Between the thin cup of a strain wave gear and the output hub of a robot's elbow sits this part, 400 a year, which also clamps the inner ring of the joint's bearing against the hub and so sees 220 N m of tilt besides 56 N m of torque. Zero is the ring's motor-side face, with the hub's side positive: the ring has a 50 mm bore and a face out to 63.8 mm, and may be 0.1 mm narrow; the hub ends inside it at +7.5 mm, with eight M3 threads on a 24 mm circle and room between them for dowels. The gear cup's boss, 32 mm across with a 16 mm bore and the same screw circle, seats at -4 mm, and a fixed step in the housing begins at -5 mm.

The screws stand on 24 mm, while the ring they must clamp starts at 50 mm. A thin plate would dish between the two, so the disc is a plug that fills the bearing's bore and is 11.2 mm thick at the screws. A 58 mm lip, 3.5 mm thick, presses the inner ring. The plug stops 0.3 mm short of the hub, so all the force goes through the ring.

Eight M3 screws at about 3.3 kN give 27 kN. On a ring of about 27 mm radius the joint starts to open at 27 x 0.027 / 2 = 0.36 kN m, 1.6 times the tilt.

Friction on so small a circle is not trusted with the torque. Four 3 mm dowels take it: 56 / (4 x 0.012) = 1.2 kN each, or 165 MPa in shear. Their holes are reamed for a press fit.

A short spigot centres the gear cup. The disc is turned from quenched and tempered 42CrMo4.

The model, in build123d:

```python
"""J2 clamp disc. Here z = 0 is the hub's output face; the brief's zero, the ring's motor-side face, lies at z = -26. The hub's side is up in both."""

import math
from types import SimpleNamespace as Sizes
from build123d import *

PILOT_PLAY = 0.03
CLEAR = {3: 3.4, 4: 4.5, 5: 5.5, 6: 6.6}
DOWEL_D = 4
DOWEL_PRESS = 3.98
DOWEL_SLIP = 4.03


def ring_of(pcd, angles):
    return [(pcd / 2 * math.cos(math.radians(a)), pcd / 2 * math.sin(math.radians(a))) for a in angles]


def evenly(count, start=0):
    return [start + 360 * k / count for k in range(count)]


def both_sides(*points):
    return [(x, side * y) for x, y in points for side in (-1, 1)]


def corners(x, y):
    return both_sides((-x, y), (x, y))


INNER = Sizes(z=177, h=61, half=67, flat_half=62.5, band=14, back=-58, front=289, top=11, floor=11, void_half=38, web=8, side=6, ports=corners(57.5, 25.5))
OUTER = Sizes(z=250, h=50, half=55.5, flat_half=52, band=9, back=-54, front=333, top=8.5, floor=7, void_half=31, web=9, side=5, ports=corners(47.5, 20.5))
J2_SEAT_WALL = 8  # what is left of the outer arm's top over the elbow's gear, whose seat is milled all round into the extruded ceiling
INNER_TOP, OUTER_TOP = INNER.z + INNER.h, OUTER.z + OUTER.h
MOTOR = Sizes(side=60, flange_t=6.5, pilot_d=50, pilot_h=3, pcd=70, shaft_d=14, shaft_l=30, collar_d=17, collar_h=4, encoder=18, brake=40, key=(5, 20), key_from=7, socket_y=12, socket_pitch=16)


def gear_joint(**sizes):
    """A strain wave joint. Its zero is the output face; the stations below it run toward the motor.

    The bearing lies in the housing, under the cap's spigot; or, where the cap is a cup, in the cap, on the housing's spigot."""
    g = Sizes(**sizes)
    g.cap_top = -1
    g.neck_low = g.cap_top - g.cap_h
    g.bearing_top = g.neck_low - (CUP_FLOOR if g.cupped else CAP_SPIGOT)
    g.bearing_low = g.bearing_top - g.bearing[2]
    g.cap_end = g.bearing_low - CAP_SPIGOT if g.cupped else g.neck_low + CLAMP_GAP
    g.housing_top = g.cap_end - CLAMP_GAP
    g.hub_end = g.bearing_top - HUB_SEAT
    g.disc_top = g.hub_end - CLAMP_GAP
    g.cup_face = g.bearing_low - DISC_T
    g.washer_low = g.cup_face - g.boss_t - CUP_WASHER_T
    g.cord_z, g.cord_bore = g.bearing_low - CORD_FROM if g.cupped else g.bearing_top + CORD_FROM, round(g.bearing[1] - 2 * CORD)
    g.spline_seat = g.cup_face - g.cup_l
    g.spline_low = g.spline_seat - g.spline_w
    g.adapter_floor = g.spline_low - g.spline_m - 2
    g.motor_face = g.spline_seat - 0.5 - MOTOR.shaft_l
    g.out_screws, g.out_dowel = ring_of(g.out_pcd, evenly(8, 22.5)), ring_of(g.out_pcd, [0])
    g.cap_screws = ring_of(g.cap_pcd, evenly(8, 0 if g.cupped else 22.5))
    g.cup_screws, g.cup_pins = ring_of(g.cup_pcd, evenly(8)), ring_of(g.cup_pcd, evenly(4, 22.5))
    g.pin_low = g.cup_face - g.boss_t + 0.3
    g.pin_press, g.pin_slip, g.pin_depth = g.pin[0] + DOWEL_PRESS - DOWEL_D, g.pin[0] + DOWEL_SLIP - DOWEL_D, math.ceil(g.pin_low + g.pin[1] - g.hub_end + 1)
    g.spline_screws = ring_of(g.spline_pcd, evenly(12))
    return g


DISC_SPIGOT = 2.5
CLAMP_GAP = 0.3
CAP_SPIGOT = 4
CUP_FLOOR = 1
HUB_SEAT = 5.5
DISC_T = 4
CUP_WASHER_T = 1.5
CORD = 1.5
CORD_FROM = 2.25
J2 = gear_joint(ratio=50, bearing=(50, 80, 13, 64.3, 4.9), seal=(58, 72, 8), cupped=True, cap_d=85, cap_h=11, cap_pcd=88, body_d=98, housing_low=INNER_TOP - OUTER_TOP + J2_SEAT_WALL, pilot_d=26, out_pcd=40, out_m=5, hub_washer=(28, 52),
                spline_d=70, spline_w=7.5, spline_pcd=62, spline_m=3, teeth_d=50.8, cup_l=21.3, boss_d=32, boss_t=4.3, boss_bore=16, cup_pcd=24, cup_tap=9, pin=(3, 20), hub_d=23, room_d=55,
                adapter_d=92, adapter_screws=ring_of(84, [a + b for a in (0, 180) for b in (-35, -20, 20, 35)]))
DOWN = (Align.CENTER, Align.CENTER, Align.MAX)


def outline(points, plane=Plane.XY, grow=0):
    """A closed sketch through (x, y) or (x, y, corner radius)."""
    with BuildSketch() as sketch:
        with BuildLine():
            Polyline(*[p[:2] for p in points], close=True)
        make_face()
        for p in points:
            if len(p) > 2 and p[2]:
                fillet(sketch.vertices().sort_by_distance((*p[:2], 0))[0], p[2])
        if grow:
            offset(amount=grow, kind=Kind.INTERSECTION)
    return plane * sketch.sketch


def chamfered(points):
    """The corners of a half section (r, z) or (r, z, chamfer), with each chamfer drawn out."""
    drawn = []
    for before, p, after in zip(points[-1:] + points[:-1], points, points[1:] + points[:1]):
        if len(p) == 2:
            drawn.append(p)
        else:
            drawn += [tuple(p[i] + (q[i] - p[i]) * p[2] / math.dist(p[:2], q[:2]) for i in (0, 1)) for q in (before, after)]
    return drawn


def half_section(points):
    return outline(chamfered(points), Plane.XZ)


def over(z):
    return Plane.XY.offset(z)


def bore(plane, points, d, depth):
    with Locations(plane), Locations(*points):
        Cylinder(d / 2, depth, align=DOWN, mode=Mode.SUBTRACT)


def disc_section(g):
    spigot, body, low = g.boss_bore / 2 - PILOT_PLAY / 2, g.bearing[0] / 2 - PILOT_PLAY / 2, g.cup_face - DISC_SPIGOT
    return [(0, g.disc_top), (0, low), (spigot, low, 0.4), (spigot, g.cup_face), (g.boss_d / 2, g.cup_face), (g.boss_d / 2, g.cup_face + 0.5), (g.seal[0] / 2, g.cup_face + 0.5, 0.3),
            (g.seal[0] / 2, g.bearing_low, 0.3), (body, g.bearing_low), (body, g.disc_top, 0.5)]


g = J2

with BuildPart() as disc:
    revolve(half_section(disc_section(g)), Axis.Z)
    bore(over(g.disc_top), g.cup_screws, CLEAR[g.spline_m], g.disc_top - g.cup_face)
    bore(over(g.disc_top), g.cup_pins, g.pin_press, g.disc_top - g.cup_face)

result = disc.part
```
